A walking robot's foot is set by hand to an angle between 40° and 75° and must then stay there. This part links the foot blade to the slotted end of the shin. All sizes are in mm from the ankle bolt's axis.

- The shin's slot is 5.05 wide and 7 deep behind the bolt. An M3 bolt squeezes it with 1.7 kN.
- The foot blade is flat, 11 wide and 2 thick. Its mounting face lies in a plane through the bolt's axis, and it begins 8.5 from the bolt.
- Two M2.5 × 6 screws hold the blade, 13.5 and 32 from the bolt.
- In walking, the floor turns the foot about the bolt with up to 0.7 N m.
- The angle must be adjustable many times, on a dry floor indoors.

Sixteen a year.

Friction has to hold the angle, so the part ends in a flat eye that the slot can squeeze. At 9 mm across, its mean radius is about 3.3 mm. Two faces with friction of 0.14 hold 2 × 0.14 × 1,700 × 0.0033 = 1.6 N m, over twice the load. The 4.5 mm outer radius also turns freely in the 7 mm deep slot.

The thickness is faced to 5 mm, leaving 0.05 mm in the slot, so the bolt's force goes into clamping and hardly into bending the slot's sides.

From the eye runs a bar 38 mm long and 4.5 deep, whose edge carries the blade. The screws reach 4 mm past the blade, all of it in thread. At the first screw only 2.5 mm of width remains: 700 / (2.5 × 4.5² / 6) = 83 MPa, low for 7075-T6.

The outline is laser-cut from plate; the screw holes are drilled and tapped in a jig.

The part in build123d (millimetres):

```python
"""Blade holder. An eye about the ankle bolt (z), and a bar along x whose edge at y = 0 carries the blade."""

from build123d import *

M2_5 = 2.5
CLEAR_M3 = 3.2
EDGE_RADIUS = 1
HOLDER_THICK, HOLDER_EYE, HOLDER_LENGTH, BLADE_SCREWS = 5, 9, 38, (13.5, 32)


def holder_outline():
    with BuildSketch() as outline:
        Circle(HOLDER_EYE / 2)
        Rectangle(HOLDER_LENGTH, HOLDER_EYE / 2, align=(Align.MIN, Align.MAX))
        fillet(outline.vertices().filter_by_position(Axis.X, 1, HOLDER_LENGTH), EDGE_RADIUS)
    return outline.sketch


with BuildPart() as holder:
    with BuildSketch():
        add(holder_outline())
        Circle(CLEAR_M3 / 2, mode=Mode.SUBTRACT)
    extrude(amount=HOLDER_THICK / 2, both=True)
    with Locations(*[Location((x, 0, 0), (90, 0, 0)) for x in BLADE_SCREWS]):
        Hole(M2_5 / 2, HOLDER_EYE)

result = holder.part
```
